This part hangs the right drive wheel of a powered wheelchair from its rear leg frame. Positions are from the chair's midplane and from the wheel axle.

- The frame is 17.46 mm square tube. Its lower rail lies 62 mm straight above the axle, turns up through a corner of 53 mm radius, and becomes a leg 250 mm from the midplane. The leg leans 29 degrees forward.
- The motor's mounting face is upright, 250 mm out, and faces inward. It has a 66 mm pilot, 4 mm high, and eight M6 threads, evenly spaced on an 86 mm circle; the bracket takes the four at 45 degrees to the vertical.
- A brake 64 mm across reaches 33 mm inward from that face. Its end must stay open for a hand lever.
- A 6 mm lead leaves the motor's face near its rim, 15 mm ahead of the axle and 36.5 mm below it, in a grommet 12 mm across.
- Loads: 247 N upward at the wheel, 62 mm outside the face, and 30 N m about the axle.
- It must come off with hand tools. Five a year.

An upright motor face has to meet a tube frame that leans 29 degrees and turns a corner. In metal that means a jig and several welds. At five a year I print it in PA12, where the odd angles cost nothing.

A saddle slides on from outside and wraps the corner, so the tube itself locates it. Four M5 screws, two on the rail and two on the leg, go through the tube into inserts.

The motor sits on a ring 14 mm thick with a 66.4 mm bore, which takes the pilot and lets the brake through. Steel sleeves fill its screw holes, so the M6 preload doesn't rest on nylon. 30 N m puts 30 / (4 x 0.043) = 174 N on each sleeve, about 1.2 MPa on the nylon.

Nine round struts and a thin web join ring and saddle. They bow round the screwdriver's way and the brake's end. A notch in the ring passes the lead.

The model, in build123d:

```python
"""Right drive bracket, drawn in the plane of the rear leg frame.

The origin is on the chair's midplane, in the middle of the lower rail, 62 mm above the axle.
x runs to the rider's right, y up the leg, and z to the rear and 29 degrees upward.
REAR, and the motor's face within MOUNT, are set out from the floor under the axle, with x to the rider's left, y to the rear and z up.
"""

from math import cos, radians, sin
from build123d import *

LOW = (Align.CENTER, Align.CENTER, Align.MIN)
HIGH = (Align.CENTER, Align.CENTER, Align.MAX)
UP, DOWN = Vector(0, 0, 1), Vector(0, 0, -1)
TUBE = 17.462
HALF = TUBE / 2
PLAY = 0.2  # a side, round the motor's pilot and the steel sleeves
CLEAR = {3: 3.4, 4: 4.5, 5: 5.5, 6: 6.6}
LEG_X, RAIL_Z = 250, 174
CORNER_R = 53
REAR_Y = 0
REAR_LEAN = 29
REAR_SCREWS = [(152, 0), (184, 0), (LEG_X, 66), (LEG_X, 90)]
WHEEL_X = 312
WHEEL_R = 112
DRUM_R, DRUM_FACE_Z = 52, -62
PILOT_R = 33
MOUNT_SCREW_R, MOUNT_T, MOUNT_SLEEVE_D, MOUNT_SCREWS = 43, 14, 10, (45, 135, 225, 315)
MOTOR_TWIST = 22.5
LEAD_HOLE_R = 39.5
LEAD_ANGLE = 270
BRAKE_END_Z = -95
REAR = Plane((0, REAR_Y, RAIL_Z), (-1, 0, 0), (0, cos(radians(REAR_LEAN)), sin(radians(REAR_LEAN))))


def polar(r, angle):
    return r * cos(radians(angle)), r * sin(radians(angle))


def at(point, axis=UP, x_dir=None):
    return Location(Plane(origin=point, x_dir=x_dir, z_dir=axis))


def bore(point, axis, d, depth):
    """Cuts a hole from a point, along an axis."""
    add(Solid.make_cylinder(d / 2, depth, Plane(point, z_dir=axis)), mode=Mode.SUBTRACT)


def branch(wide, *stations):
    """A smooth strut through stations of x, y, z and radius; its section is so many times as wide along x as it is thick."""
    steps = [i / (len(stations) - 1) for i in range(len(stations))]
    path = Edge.make_spline([Vector(s[:3]) for s in stations], parameters=steps)
    radii = Edge.make_spline([Vector(i, s[3], 0) for i, s in enumerate(stations)], parameters=steps)
    sections, wide_way = [], Vector(1, 0, 0)
    for t in (i / 8 for i in range(9)):
        r, way = (radii @ t).Y, path % t
        wide_way -= way * way.dot(wide_way)
        sections.append(Wire(Edge.make_ellipse(r * wide, r, Plane(path @ t, wide_way, way))))
    return Solid.make_loft(sections)


def corner_strip(x0, s1, width):
    """A strip that follows the rail from x0, round the corner and up the leg to s1."""
    with BuildSketch() as band:
        with BuildLine():
            FilletPolyline((x0, 0), (LEG_X, 0), (LEG_X, s1), radius=CORNER_R)
            offset(amount=width / 2)
        make_face()
    return band.sketch


def tube_way(gap):
    """The leg frame and all inside it: the way by which a bracket slides on."""
    with BuildSketch() as way:
        with Locations((LEG_X + HALF + gap, -HALF - gap)):
            Rectangle(200, 200, align=(Align.MAX, Align.MIN))
        fillet(way.vertices().group_by(Axis.X)[-1].sort_by(Axis.Y)[0], CORNER_R + HALF + gap)
    return way.sketch


SADDLE, FRONT_PAD, NUT_PAD = HALF + 0.02, 4, 8.5  # the saddle's cheeks spring over the tube, and the screws draw them shut on it
MOUNT = Location(REAR).inverse() * at((-(WHEEL_X + DRUM_FACE_Z), 0, WHEEL_R), (1, 0, 0), (0, 1, 0))
DRIVE_BRANCHES = [  # inboard from the motor's face, toward the rear, up from the axle, radius
    [(5, -42, -15, 6), (30, -45, 3, 6.3), (66, -47, 17, 6.5), (80, -41, 45, 6.8), (82, -10, 57, 7)],  # it bows round the way of a motor screw
    [(6, -44, 12, 5.4), (28, -46, 29, 6), (48, -45, 34, 6.8), (70, -45, 19, 4.6)],
    [(33, -45, 5, 4.6), (44, -45, 32, 6), (40, -42, 68, 6.4), (3, -30, 89, 6.2)],
    [(6, -43, 15, 5.6), (5, -45, 50, 7), (3, -42, 78, 7.4), (1, -33, 101, 6.6)],
    [(46, -45, 40, 4.4), (50, -37, 51, 5.4), (52, -24, 55, 5.6), (52, -11, 57, 5.8)],
    [(7, 0, -44, 6.5), (43, 6, -39, 8.6), (73, 14, 4, 9.5), (86, 3, 54, 8.8)],  # it passes beside the axis, for the driver of the lever's screw
    [(7, 44, 0, 6.5), (30, 49, 20, 7), (58, 40, 52, 7.5), (82, 10, 65, 7.5)],
    [(7, 13, 42, 6.6), (5, 14, 68, 7.8), (2, 2, 92, 7.4), (0, -22, 120, 6)],
    [(7, -8, 43, 6.2), (9, -7, 52, 8.2), (12, -6, 62, 9.6), (16, -7, 72, 8.8)]]
DRIVE_WEB = [(6, -13), (30, 4), (68, 17), (48, 36), (42, 64), (5, 60)]

with BuildPart() as bracket:
    with Locations(MOUNT):
        Cylinder(DRUM_R, MOUNT_T, align=LOW)
    extrude(corner_strip(REAR_SCREWS[0][0], REAR_SCREWS[-1][1], 16), SADDLE + FRONT_PAD, dir=UP)
    extrude(corner_strip(REAR_SCREWS[0][0], REAR_SCREWS[-1][1], 16), SADDLE + NUT_PAD, dir=DOWN)
    with BuildSketch(Plane.XY.offset(1 - SADDLE - NUT_PAD)):  # the floor of the saddle
        add(tube_way(6))
        with Locations((REAR_SCREWS[0][0], -2 * TUBE)):
            Rectangle(200, 2 * TUBE + REAR_SCREWS[-1][1], align=(Align.MIN, Align.MIN), mode=Mode.INTERSECT)
        add(tube_way(-6), mode=Mode.SUBTRACT)
    extrude(amount=2 * (SADDLE - 1) + NUT_PAD + FRONT_PAD)
    with BuildSketch(Plane(MOUNT * at((-43.5, 0, 0), (-1, 0, 0), UP))):  # the web between the front struts
        Polygon(*DRIVE_WEB, align=None)
        with Locations((25, 47)):
            Ellipse(8, 6, mode=Mode.SUBTRACT)
    extrude(amount=3)
    for stations in DRIVE_BRANCHES:
        add(branch(1, *[(y, z, x, r) for x, y, z, r in stations]).moved(MOUNT))
    extrude(tube_way(0.02), SADDLE, both=True, mode=Mode.SUBTRACT)
    for x, s in REAR_SCREWS:
        bore((x, s, 0), UP, CLEAR[5], SADDLE + FRONT_PAD)
        bore((x, s, SADDLE + FRONT_PAD), UP, 10.5, 20)
        bore((x, s, 0), DOWN, 6, SADDLE + NUT_PAD + 14)  # for an M5 insert
    with Locations(MOUNT):
        Cylinder(PILOT_R + PLAY, DRUM_FACE_Z - BRAKE_END_Z + 1, align=LOW, mode=Mode.SUBTRACT)
        Cylinder(DRUM_R + 1, 32, align=HIGH, mode=Mode.SUBTRACT)
        with Locations([polar(MOUNT_SCREW_R, a) for a in MOUNT_SCREWS]):
            Cylinder(MOUNT_SLEEVE_D / 2 + PLAY, MOUNT_T, align=LOW, mode=Mode.SUBTRACT)
            with Locations((0, 0, MOUNT_T)):
                Cylinder(9.3, 120, align=LOW, mode=Mode.SUBTRACT)
    with BuildSketch(Plane(MOUNT)):  # a notch for the motor's lead
        with PolarLocations(LEAD_HOLE_R - 5, 1, LEAD_ANGLE - MOTOR_TWIST):
            SlotCenterToCenter(10, 12.6)
    extrude(amount=MOUNT_T, mode=Mode.SUBTRACT)

result = bracket.part
```
